Floor and rear face of a plate washer. Millimetres: x from rear, y from left, z from bench.

- Floor, M3 at (x, y): feet, 8 high (25/341, 32/243), spine (24/104/184/264/344, 138), side rail (165/236/307, 14), supply (238/292, 182/244), board (32/126, 158/263), pumps (169/251, 33/65; 222/284, 77/103), valve (139/151, 83), bubble sensor (89/101, 99), wire-clip (175, 226), housing (60, 14; 352, 40/260; 142, 260).
- Rear, inner face at x 6, at (y, z): mains inlet 47.5 x 27.5 (205, 110), earth stud (245, 110), USB (259.5, 23), mini-DIN socket with 16 mm opening (242.5, 23), jacks (166/181/196/211/226, 23), liquid inlets (97/113, 38/54), valve block (105, 22/46), wire-clip (215, 88), waste (22, 24), lift column (40/78, 56/64), tip of its rail's lowest screw (59, 60.3).
- Spanner access from below (136/208/280/334, 15).
- Room: x 3 to 363, y 3 to 272 at the floor, but y 4.3 to 270.1 up the rear face; z to 78, or 135 right of y 151.5.
- Carries 6.6 kg plus 50 N.
- Spills left of y 126 drain; supply needs air.
- Salts, ethanol. 1,500 yearly.

Floor and rear face are one 1.5 mm sheet of stainless 304, laser-cut and folded once, so no joint is needed between them. The steel stands ethanol, and carries the earth connection. It does not surely stand salts: buffer that leaks inside the housing can dry in the gaps under the valve and the side rail, where no cloth reaches, and pit 304. The sheet must be 316, which resists chloride better. Even then, after a leak, unplug the washer, take off the housing and wipe the floor with water, as salt left for long can pit 316 too.

The rear face ends at z 74 on the left, 4 mm below the limit there. On the right it rises to 134, because the mains opening alone reaches 110 + 13.75 = 123.8 mm. The fold has an inside radius of one thickness. The lowest opening, for the mini-DIN socket, starts at z 15, 4 mm above the fold's end.

The M3 holes are plain, 3.4 mm: a thread in this sheet would have only 1.5 / 0.5 = 3 turns. The board's four are 4.2 mm, for clinched standoffs.

Seven 30 x 5 mm slots at y 115.5 drain the wet side. Air enters through six slots in the floor's dry side and leaves through four at the top of the rear face. Four 11.5 mm holes let a socket spanner through.

CAD program (build123d, mm):

```python
"""Chassis."""

import math
from collections import namedtuple
from build123d import *

CUT = Mode.SUBTRACT
M3_CLEAR = 3.4
DEPTH = 366
WIDTH = 275
SKIRT_Z = 4
DECK_Z = 81
DRAFT = 1
LEAN = (DECK_Z - SKIRT_Z) * math.tan(math.radians(DRAFT))  # the housing's walls lean in so far up to z 81
TOWER_Y, TOWER_WALL = 148, 3.4
COVER_Y = (TOWER_Y + WIDTH - LEAN) / 2
PILLARS = [(60, 14), (352, 40), (352, 260), (142, 260)]
GLIDE_X = (136, 208, 280, 334)
GLIDE_Y = 15
SPANNER_HOLE = 11.5  # in the floor, for the socket spanner that turns the M4 nuts above
PLATE_Y = 59
SHEET_T = 1.5
FLOOR_UNDER = 8
PANEL_X = 4.5
CHASSIS_Y, PANEL_Z, FLOOR_END = (5.5, 269.5), (74, 134), DEPTH - 5
SOCKET_Z, USB_Y, DIN_Y, JACK_Y = 23, 259.5, 242.5, [226 - 15 * k for k in range(5)]
MAINS_Y, MAINS_Z, MAINS_CUT, EARTH_Y = 205, 110, (47.5, 27.5), 245
SELECTOR_Y, SELECTOR_Z, WASTE_Y, WASTE_Z = 105, 46, 22, 24
INLETS = [(SELECTOR_Y + y, SELECTOR_Z + z) for z in (-8, 8) for y in (-8, 8)]
FEET = [(x, y) for x in (25, DEPTH - 25) for y in (32, WIDTH - 32)]
BOARD_HOLES = [(x, y) for x in (32, 126) for y in (158, 263)]
SUPPLY_AT = (265, 213)
SUPPLY_HOLES = [(x, y) for x in (-27, 27) for y in (-31, 31)]
PANEL_CLIP = (215, 88)
FLOOR_CLIP = (175, 226)
SELECTOR_HOLES = [(SELECTOR_Y, 22), (SELECTOR_Y, SELECTOR_Z)]
VALVE_AT = (145, 83)
BUBBLE_AT = (95, 99)
UNIT_HOLES = [(x + dx, y) for x, y in (VALVE_AT, BUBBLE_AT) for dx in (-6, 6)]
Pump = namedtuple("Pump", "x y length width port_z hose pins")
DISPENSE_PUMP = Pump(218, 90, 70, 34, 10, 3, 4)
SUCTION_PUMP = Pump(165, 49, 90, 40, 22, 4, 2)
PUMP_FEET = [(p.x + x, p.y + side * (p.width / 2 - 4)) for p in (DISPENSE_PUMP, SUCTION_PUMP) for x in (4, p.length - 4) for side in (-1, 1)]
SIDE_HOLES = [(x, 14) for x in (165, 236, 307)]
SPINE_Y = 126
SPINE_HOLES = [(24 + 80 * k, SPINE_Y + 12) for k in range(5)]
BELT_Y = 115.5
STROKE = (-25, 0.6)
LIFT_HOLES = [(PLATE_Y + side * 19, z) for side in (-1, 1) for z in (56, 64)]
BLOCK_Z = 137
BLOCK_L = 39.9
GUIDE_HOLES = [BLOCK_Z + BLOCK_L / 2 + STROKE[1] + 2.75 - 20 * k for k in range(6)]  # heights of the screws in the lift column's rail; the rear face has a hole for the tip of the last
Fold = namedtuple("Fold", "line t plane length")


def block(x, y, z, r=0, taper=0):
    """A block between limits, x and y taken at z[0]. It narrows toward z[1], which may lie below."""
    with BuildPart() as solid:
        with BuildSketch():
            RectangleRounded(x[1] - x[0], y[1] - y[0], r) if r else Rectangle(x[1] - x[0], y[1] - y[0])
        extrude(amount=abs(z[1] - z[0]), taper=taper)
    return Location((sum(x) / 2, sum(y) / 2, z[0]), (180 * (z[1] < z[0]), 0, 0)) * solid.part


def bent(line, t, plane, length):
    with BuildPart() as solid:
        with BuildSketch(plane):
            with BuildLine():
                FilletPolyline(*line, radius=2 * t)
                offset(amount=t, side=Side.LEFT)
            make_face()
        extrude(amount=length)
    return solid.part


CHASSIS_FOLD = Fold([(PANEL_X, PANEL_Z[1]), (PANEL_X, FLOOR_UNDER), (FLOOR_END, FLOOR_UNDER)], SHEET_T, Plane.XZ.offset(-CHASSIS_Y[1]), CHASSIS_Y[1] - CHASSIS_Y[0])
SUPPLY_SCREWS = [(SUPPLY_AT[0] + x, SUPPLY_AT[1] + y) for x, y in SUPPLY_HOLES]
FLOOR_SCREWS = SPINE_HOLES + SIDE_HOLES + UNIT_HOLES

with BuildPart() as chassis:
    add(bent(*CHASSIS_FOLD))
    add(block((0, 9), (0, TOWER_Y + TOWER_WALL + 0.8), PANEL_Z), mode=CUT)
    with BuildSketch(Plane.XY.offset(FLOOR_UNDER)):
        with Locations(*FLOOR_SCREWS, *SUPPLY_SCREWS, *PILLARS, *FEET, *PUMP_FEET, FLOOR_CLIP):
            Circle(M3_CLEAR / 2)
        with Locations(*[(x, GLIDE_Y) for x in GLIDE_X]):
            Circle(SPANNER_HOLE / 2)
        with Locations(*BOARD_HOLES):
            Circle(2.1)
        with Locations((315, 205)), GridLocations(0, 9, 1, 6):
            SlotOverall(30, 3.5)  # air inlet
        with Locations((DEPTH / 2, BELT_Y)), GridLocations(48, 0, 7, 1):
            SlotOverall(30, 5)  # drains of the wet side
    extrude(amount=SHEET_T, mode=CUT)
    with BuildSketch(Plane.YZ.offset(PANEL_X)):
        with Locations((USB_Y, SOCKET_Z)):
            RectangleRounded(13, 12, 0.8)
        with Locations((MAINS_Y, MAINS_Z)):
            RectangleRounded(*MAINS_CUT, 1.5)
        with Locations((COVER_Y, 128.5)), GridLocations(26, 0, 4, 1):
            SlotOverall(20, 3)  # air outlet
        for d, points in ((16, [(DIN_Y, SOCKET_Z)]), (8.4, [(y, SOCKET_Z) for y in JACK_Y]), (4, [(EARTH_Y, MAINS_Z)]), (8.2, [(WASTE_Y, WASTE_Z)]),
                          (7, INLETS), (M3_CLEAR, [*SELECTOR_HOLES, *LIFT_HOLES, PANEL_CLIP, (PLATE_Y, GUIDE_HOLES[-1])])):
            with Locations(*points):
                Circle(d / 2)
    extrude(amount=SHEET_T, mode=CUT)

result = chassis.part
```
